- Purpose: joins two forked links of a hand-posed display snake, so that one swings sideways and the other up and down.
- Pin 1 lies along Z at x = 0; pin 2 lies along Y at x = 34 mm. Both have 4 mm sleeves, on which this part turns.
- Both forks are rift-sawn maple, 32 mm square, with slots 13 mm wide that end 16 mm behind the pin. Their noses have a 16 mm radius about the pin, and their long edges a 5 mm radius.
- Each link must stop at 60° either way, against this part.
- The fork cheeks press on this part with about 233 N. Friction, about 0.35, must hold 1.24 N m.
- The same 1.24 N m may also act sideways, with gravity along the pin.
- Hands push with up to 3 N m at the stops.
- Room: within 40 mm square.
- Indoors, all seasons; 160 a year.

Holding torque depends on where the faces rub. Each tongue has an end radius of 14 mm and a recess 21 mm across and 0.5 mm deep in both faces. Only the rim rubs, at a mean radius of about 12.25 mm: 2 × 0.35 × 233 × 0.01225 = 2.0 N m, against the 1.24 asked.

Rift-sawn maple, with its grain along X, suits the rift-sawn forks. Maple swells about twice as much along its growth rings as across them; with the rings at about 45° to the faces, both crossed tongues swell as their slots do. The part is milled from four sides, and each tongue is sanded to 0.02 mm over its own slot, nominally 13.02 mm, for a push fit.

Between the tongues is a 33 mm square collar. Its round seats clear the noses by 0.5 mm and guide the holes into line. Flat ears beside the seats meet the link's flank at 60°. They bear on about 52 mm² at a 6.9 mm lever, so at 10 MPa they carry 3.6 N m even without friction.

Sideways bending at the pin hole gives 1,240 / 590 mm³ = 2.1 MPa, which is little for maple along its grain.

CAD program (CadQuery, mm):

```python
"""Base coupler."""

from math import acos, atan2, cos, hypot, radians, sin
import cadquery as cq

SLEEVE = 4  # the plain outside, on which the tongue turns

LINK_WIDTH = 32  # square, and twice the radius of the noses
SLOT = 13  # the tongue is sanded to a push fit in its own fork
ROOT = 16  # how far the slot runs on behind the pin
WINDOW = 2  # from the tongue's end to the root of the slot
RELIEF = 21  # shallow recess in each face of the tongue, so that only its rim rubs

WIDTH = 33
SPAN = 34  # pin to pin

SWING = 60  # each way from straight; then the link's flank lies flat on the ears of its seats
SEAT_GAP = 0.5  # from a nose to its round seat, which centres the fork to within the lead-in of the tongue's hole
PIN_PLAY = 0.2  # pin holes over the sleeve
TONGUE_LEAD = 0.5  # lead-in of the tongue's hole
PUSH_FIT = 0.02  # a fitted tongue is this much thicker than its own slot, within 0.01: it pushes in by hand, with 20 to 60 N at the base
RELIEF_DEPTH = 0.5

seat_radius = LINK_WIDTH / 2 + SEAT_GAP


def ear(y):
    """How far behind the pin an ear's flat lies, at y from the coupler's axis: it follows the link's flank at SWING."""
    return (LINK_WIDTH / 2 - y * cos(radians(SWING))) / sin(radians(SWING))


def lip():
    """From the coupler's axis to where an ear's flat meets the round seat."""
    return seat_radius * sin(radians(90 - SWING) + acos(LINK_WIDTH / 2 / seat_radius))


tongue_radius = ROOT - WINDOW
tongue_thickness = SLOT + PUSH_FIT  # as fitted
pin_hole = SLEEVE + PIN_PLAY

# A plane on each pin: z along the pin toward the screw, x toward the tongue's end
tongue_planes = (
    cq.Plane((0, 0, 0), (-1, 0, 0), (0, 0, 1)),
    cq.Plane((SPAN, 0, 0), (1, 0, 0), (0, 1, 0)),
)


def tongue_tangent(width):
    """Where the flank that starts at the collar's corner meets the tongue's round end."""
    corner = (-ear(width / 2), width / 2)
    angle = atan2(corner[1], corner[0]) - acos(tongue_radius / hypot(*corner))
    return tongue_radius * cos(angle), tongue_radius * sin(angle)


half = WIDTH / 2
face = tongue_thickness / 2
tip_x, lip_x, lip_y = -ear(half), -ear(lip()), lip()
tangent_x, tangent_y = tongue_tangent(WIDTH)

# collar
part = (
    cq.Workplane("YZ")
    .workplane(offset=ear(half))
    .rect(WIDTH, WIDTH)
    .extrude(SPAN - 2 * ear(half))
)

for plane in tongue_planes:
    tongue = (
        cq.Workplane(plane)
        .moveTo(tangent_x, tangent_y)
        .lineTo(tip_x, half)
        .lineTo(tip_x, -half)
        .lineTo(tangent_x, -tangent_y)
        .threePointArc((tongue_radius, 0), (tangent_x, tangent_y))
        .close()
        .extrude(face, both=True)
    )
    part = part.union(tongue)

    for invert in (False, True):
        side = cq.Workplane(plane).workplane(offset=face, invert=invert)
        floor = cq.Workplane(plane).workplane(offset=face - RELIEF_DEPTH, invert=invert)

        # seat for the fork's nose, between two ears
        part = part.copyWorkplane(side).circle(seat_radius).cutBlind(half)
        part = (
            part.copyWorkplane(side)
            .polyline([(tip_x, half), (lip_x, lip_y), (lip_x, -lip_y), (tip_x, -half)])
            .close()
            .cutBlind(half)
        )
        # relief inside the rubbing rim
        part = part.copyWorkplane(side).circle(RELIEF / 2).cutBlind(-RELIEF_DEPTH)
        # pin hole
        part = part.copyWorkplane(floor).cskHole(
            pin_hole, pin_hole + 2 * TONGUE_LEAD, 90, depth=face
        )

result = part
```
